- Tray under a forearm cushion, on the armrest of a walking trainer; the same piece left and right.
- Clamp below: flat top, 46 mm wide and 145 long, with M6 threads 54 mm ahead of and behind its middle. Screws and 18 mm washers go in from above.
- Cushion: 300 mm long and up to 118 wide, narrowing to both ends. It fills the tray and overhangs its rim. It must come off for washing.
- The rim's plane is 4 mm above the clamp's top at a point 148 mm ahead of the clamp's middle, and rises 8° toward the elbow.
- Load: 500 N downward, spread along the cushion by the forearm.
- The underside is in view and is touched; it is wiped with disinfectant.
- 200 a year; a small, simple mould is allowed.

A visible bowl that changes depth along its length suits a moulding, and 200 a year justify a single-cavity tool. The material is ABS. The floor is 3 mm thick. The sides are up to about 3.8, and near the hand, where they lie almost flat, the wall thins to about 2. That still holds: some 58 N of the 500 rest ahead of the thinnest line, at a lever of 17.5 mm, and bend a flat strip of 80 × 2 mm with 19 N/mm², about half of what ABS bears.

The rim follows the cushion's outline at 93 % of its width, about 291 × 110 mm, so the cushion hides it. From there the sides run inward all the way down to a flat floor on the clamp. The tray therefore leaves a plain two-part mould without slides. As the rim rises by 8°, it stands only about 4.5 mm above the clamp's top at the hand and about 45 at the elbow.

The rim ends in an upright land of 1.5 mm rather than a sharp edge. The floor's corner has a radius of 9 mm outside and 6 inside, which keeps the wall from thickening in the bend.

The two screw holes point along the mould's pull, 8° off the screws. At 7 mm they leave an M6 screw enough room for that.

The part in build123d (millimetres):

```python
"""Rest tray. The origin lies in the rim's plane, 148 ahead of the clamp's middle and 4 above its top.
Y runs along the rim toward the elbow, and Z square to the rim: both are tilted 8 degrees to the clamp."""

import math
from build123d import *

CLAMP_TOP = 28
CLAMP_SCREWS = (-54, 54)
REST_FRONT, REST_RISE, REST_TILT, TRAY_WALL = -148, 4, 8, 3
TRAY_LIP, TRAY_R = 1.5, 9                     # the land round the tray's rim, and the outside radius at its floor
REST_ROWS = [(0, 28, 8), (15, 43, 14), (45, 52, 30), (85, 57, 50), (130, 59, 52), (180, 59, 45), (230, 58, 38), (265, 53, 33), (288, 40, 24), (300, 24, 11)]
Z = Vector(0, 0, 1)
REST = Pos(0, REST_FRONT, CLAMP_TOP + REST_RISE) * Rot(REST_TILT, 0, 0)   # the plane of the tray's rim, from the clamp


def tray_body(wall=0):
    """The tray as a solid, flat on the clamp; with a wall, the room inside it."""
    def rim(share, depth):
        half = [(w * share, 150 + (s - 150) * (0.97 * share + 0.03)) for s, w, _ in REST_ROWS]
        points = contour(half + [(-x, y) for x, y in half[::-1]], wall, 0)
        rise = wall / 2 if wall else TRAY_LIP * (depth - 1)
        return [Vector(x, y, rise - depth * (3 + y * math.tan(math.radians(REST_TILT)))) for x, y in points]
    floor = Plane(REST.inverse() * Pos(0, 0, CLAMP_TOP + wall))
    with BuildPart(mode=Mode.PRIVATE) as p:
        add(Solid.make_loft([Wire([Edge.make_spline(rim(*level), periodic=True)]) for level in ((0.93, 0), (0.89, 0.4), (0.8, 0.8), (0.62, 1.3))]))
        split(bisect_by=floor, keep=Keep.TOP)
        fillet(p.faces().filter_by(floor).edges(), TRAY_R - wall)
        if not wall:
            extrude(p.faces().sort_by(Axis.Z)[-1], TRAY_LIP, dir=Z)
    return p.part


def tray_screws():
    return [(REST.inverse() * Pos(0, y, CLAMP_TOP + TRAY_WALL / 2)).position for y in CLAMP_SCREWS]


def contour(line, by, front):
    """The outline's points, moved inward by so much; front would shift some of them further, and is 0 for this tray."""
    out = []
    for a, p, b in zip(line[-1:] + line[:-1], line, line[1:] + line[:1]):
        t = ((Vector(*p) - Vector(*a)).normalized() + (Vector(*b) - Vector(*p)).normalized()).normalized()
        roll = front * max(p[1], 0) / 58 * min(max((abs(p[0]) - 40) / 60, 0), 1)
        out.append((p[0] - t.Y * by, p[1] + t.X * by - roll))
    return out


with BuildPart() as p:
    add(tray_body())
    add(tray_body(TRAY_WALL), mode=Mode.SUBTRACT)
    with Locations(*tray_screws()):
        Cylinder(3.5, 3 * TRAY_WALL, mode=Mode.SUBTRACT)

result = p.part
```
